Inside our ball-shaped cat robot, one part joins the drive to the shell and holds the battery. Heights are from the floor; x is sideways and y rearward from the ball's axis.

Below, the gearbox's pads touch at z=39: four at x=±10, y=-9 and 13, and two with screw holes at (0,-14.3) and (0,18.3). Its 1.6 mm pegs are at (-10,-9) and (10,13). Four shell posts, 4 mm across, end at z=39.6 at (±32.5,±23.8) and take screws from above. The cell, 52x34x8 mm, lies centred at y=1, bottom at z=43.7 on a 0.25 mm PET liner, its lead at the +x end. The main board's underside is at z=53.1, with 2.2 mm holes at (±29.3,-12.5) and (±29.3,14.5). A port board, top at z=40.7, has 2.2 mm holes at (±13,28.8) and must resist a charging plug. The motors' wires pass this part at (-35.2,-4) and (35.2,-5.4) on their way up to the main board. A 100 N hand pulls the posts down while the gearbox pushes up. 30,000 yearly.

Bending decides this part. Half of the 100 N acts on each side, 22.5 mm out from the gearbox's pads, which makes 1,125 N·mm. A bare 1.8 mm floor, 39.8 mm wide, would see 52 MPa, too much for ABS. So I turn the battery's box into the beam: two unbroken walls, 1.2 to 1.5 mm thick and 12 mm high, bring it down to about 8 MPa. The lead's notch is in an end wall, where it costs nothing. Each screw lug has a gusset.

The shell's posts enter shallow sockets. One fits closely and places the cradle; the other three are 0.3 mm wider and take up the scatter.

The cell lies on four ribs, which keep it about 1 mm above the gearbox's screw heads. The main board rests on four posts, two with pegs and two with screws. Two arms reach back over the port board, and their pegs take the plug's push. Hooks at the sides keep the motors' wires off the tyres. It all moulds in a straight pull.

The part in CadQuery (millimetres):

```python
"""Cradle."""

from math import atan2, copysign, degrees, radians, tan
import cadquery as cq

PLAY, TAPER = 0.1, 0.6
PILOT_D = 1.6
CLEAR_D = 2.3
BOSS_D = 4.4
SEAT_T = 1.5
DEEP_PILOT = 10
PEG_D = 1.6
TYRE_D = 29
AXLE_Y = 2
CASE_TOP = 24
CASE_BOSS_X = 16.3
CASE_PAD_X, CASE_PAD_Z, CASE_SEAT = 11, 10, CASE_TOP + 0.5
CELL_L = 52
CELL_W = 34
CELL_Y = 1
CELL_Z = 43.7
CRADLE_L = 68
CRADLE_Z = TYRE_D / 2 + CASE_SEAT
CRADLE_T = 1.8
LINER_T = 0.25
HOOK_X = 35.2
CRADLE_SCREWS, CRADLE_SOCKET, CRADLE_BAY = [(x, y) for x in (-32.5, 32.5) for y in (-23.8, 23.8)], 0.6, 2.2
BOARD_T = 1.2
MAIN_Z = 53.1
MAIN_SCREWS, MAIN_PEGS = [[(k * s * 29.3, CELL_Y + s * 13.5) for s in (-1, 1)] for k in (1, -1)]
BOARD_PEG_D = 2
PORT_Z = 39.5
PORT_PEGS = [(-13, 28.8), (13, 28.8)]
PORT_ARM_W = 4.4
MAIN_SOCKETS = {"face": (1, -12.3), "right motor": (-28, -4), "left motor": (28, -5.4), "cell": (26.6, 5.4),
                "port": (6, 24), "speaker": (-8, 24.4)}


def rod(places, d, z0, z1):
    return cq.Workplane(origin=(0, 0, z0)).pushPoints(places).circle(d / 2).extrude(z1 - z0)


def slab(places, w, l, z0, z1):
    return cq.Workplane(origin=(0, 0, z0)).pushPoints(places).rect(w, l).extrude(z1 - z0)


def post(places, d, root, tip, draft=TAPER):
    """A drafted boss or cored hole, d across at its tip."""
    h = abs(tip - root)
    cone = cq.Solid.makeCone(d / 2 + h * tan(radians(draft)), d / 2, h,
                             cq.Vector(0, 0, root), cq.Vector(0, 0, copysign(1, tip - root)))
    return cq.Workplane().pushPoints(places).eachpoint(lambda loc: cone.moved(loc))


def rib(places, w, l, root, tip, draft=TAPER):
    """A drafted rib or pocket, w by l at its tip."""
    h = abs(tip - root)
    e = h * tan(radians(draft))
    plane = cq.Plane(origin=(0, 0, root), xDir=(1, 0, 0), normal=(0, 0, copysign(1, tip - root)))
    solid = cq.Workplane(plane).rect(w + 2 * e, l + 2 * e).extrude(h, taper=draft).val()
    return cq.Workplane().pushPoints(places).eachpoint(lambda loc: solid.moved(loc))


def lead_in(places, d, mouth, way, size=0.3):
    """The chamfer at the mouth of a hole that runs up (way 1) or down (-1)."""
    return post(places, d - 0.1, mouth, mouth + way * (size + 0.05), 45)


def pilot(places, mouth, way, depth):
    hole = post(places, PILOT_D - 2 * depth * tan(radians(TAPER)), mouth, mouth + way * depth)
    return hole.add(lead_in(places, PILOT_D, mouth, way))


def peg(places, d, root, length=1):
    """A locating peg with a lead-in; it points down if its length is negative."""
    tip = root + length
    return rod(places, d, root, tip).add(post(places, d - 0.6, tip, tip + copysign(0.3, length), 45))


def port_arms():
    y0, y1 = CELL_Y + CELL_W / 2 + CRADLE_BAY, PORT_PEGS[0][1]
    return (
        cq.Workplane(origin=(0, 0, PORT_Z + BOARD_T))
        .pushPoints([(x, (y0 + y1) / 2) for x, _ in PORT_PEGS])
        .slot2D(y1 - y0 + PORT_ARM_W, PORT_ARM_W, 90)
        .extrude(CRADLE_T)
    )


floor, wall, middle, width = CRADLE_Z + CRADLE_T, 1.25, (0, CELL_Y + CRADLE_BAY / 2), CELL_W + CRADLE_BAY
lugs = [(cq.Vector(x - copysign(3, x), 0.6 * y), cq.Vector(x, y)) for x, y in CRADLE_SCREWS]
base = cq.Workplane(origin=(0, 0, CRADLE_Z))

cradle = base.pushPoints([middle]).rect(CRADLE_L, width + 3.6).extrude(CRADLE_T).edges("|Z").fillet(2)
for start, end in lugs:
    run, centre = end - start, (start + end) * 0.5
    cradle = cradle.union(
        base.pushPoints([(centre.x, centre.y)])
        .slot2D(run.Length + 7, 7, degrees(atan2(run.y, run.x)))
        .extrude(CRADLE_T)
    )

# hooks that keep the motors' wires off the tyres
hooks = [(s * HOOK_X, MAIN_SOCKETS[name][1] + 0.4) for s, name in ((-1, "right motor"), (1, "left motor"))]
for x, y in hooks:
    cradle = cradle.union(base.pushPoints([(x, y)]).rect(3.8, 6).extrude(CRADLE_T).edges("|Z").fillet(0.6))
cradle = cradle.cut(base.pushPoints([(x, y + 1.2) for x, y in hooks]).slot2D(6, 1.3, 90).extrude(CRADLE_T))

# unbroken walls and a gusset on each lug carry a hand's weight from the shell to the wheels
cradle = cradle.union(rib([middle], CELL_L + 0.7 + 2 * wall, width + 0.7 + 2 * wall, floor, MAIN_Z - 0.3))
for start, end in lugs:
    run = end - start
    length = run.Length - 2.6
    cradle = cradle.union(
        rib([(length / 2, 0)], length, 1.4, floor, floor + 7)
        .rotate((0, 0, 0), (0, 0, 1), degrees(atan2(run.y, run.x)))
        .translate(start)
    )

cradle = (
    cradle.union(post(MAIN_SCREWS + MAIN_PEGS, BOSS_D, floor, MAIN_Z))
    .union(peg(MAIN_PEGS, BOARD_PEG_D, MAIN_Z))
    .cut(post(MAIN_PEGS, BOARD_PEG_D, CRADLE_Z, MAIN_Z - SEAT_T))
)

# two arms hold the port board down, and their pegs take the push of the charging plug
cradle = cradle.union(port_arms()).union(peg(PORT_PEGS, BOARD_PEG_D, PORT_Z + BOARD_T, -BOARD_T))

cradle = cradle.cut(rib([middle], CELL_L + 0.5, width + 0.5, MAIN_Z, floor))

# the cell lies on four ribs, whose upright ends keep it out of the rear screw's bay
rests = [(13 * i, middle[1]) for i in (-1.5, -0.5, 0.5, 1.5)]
cradle = cradle.union(slab(rests, 1.2, width + 1, floor, CELL_Z - LINER_T)).union(
    rib([(x, y + CELL_W / 2 + 0.6) for x, y in rests], 1.2, CRADLE_BAY + 0.4, floor, MAIN_Z - 1)
)

# the cell's lead
cradle = cradle.cut(rib([(CELL_L / 2 + 1, CELL_Y + 6)], 3, 6, MAIN_Z, CELL_Z + 1, 2))
cradle = cradle.cut(pilot(MAIN_SCREWS, MAIN_Z, -1, DEEP_PILOT))

# sockets for the shell's posts: the first places the cradle, the others take its scatter
for at, room in zip(CRADLE_SCREWS, (0, 0.3, 0.3, 0.3)):
    cradle = (
        cradle.cut(post([at], BOSS_D - 0.2 + room, CRADLE_Z, CRADLE_Z + CRADLE_SOCKET))
        .cut(lead_in([at], BOSS_D - 0.2 + room, CRADLE_Z, 1))
        .cut(rod([at], CLEAR_D + room, CRADLE_Z, floor))
    )

cradle = cradle.cut(
    rod([(s * CASE_PAD_Z, AXLE_Y + s * CASE_PAD_X) for s in (-1, 1)], PEG_D + 1.5 * PLAY, CRADLE_Z, floor)
).cut(rod([(0, AXLE_Y - CASE_BOSS_X), (0, AXLE_Y + CASE_BOSS_X)], CLEAR_D, CRADLE_Z, floor))

result = cradle
```
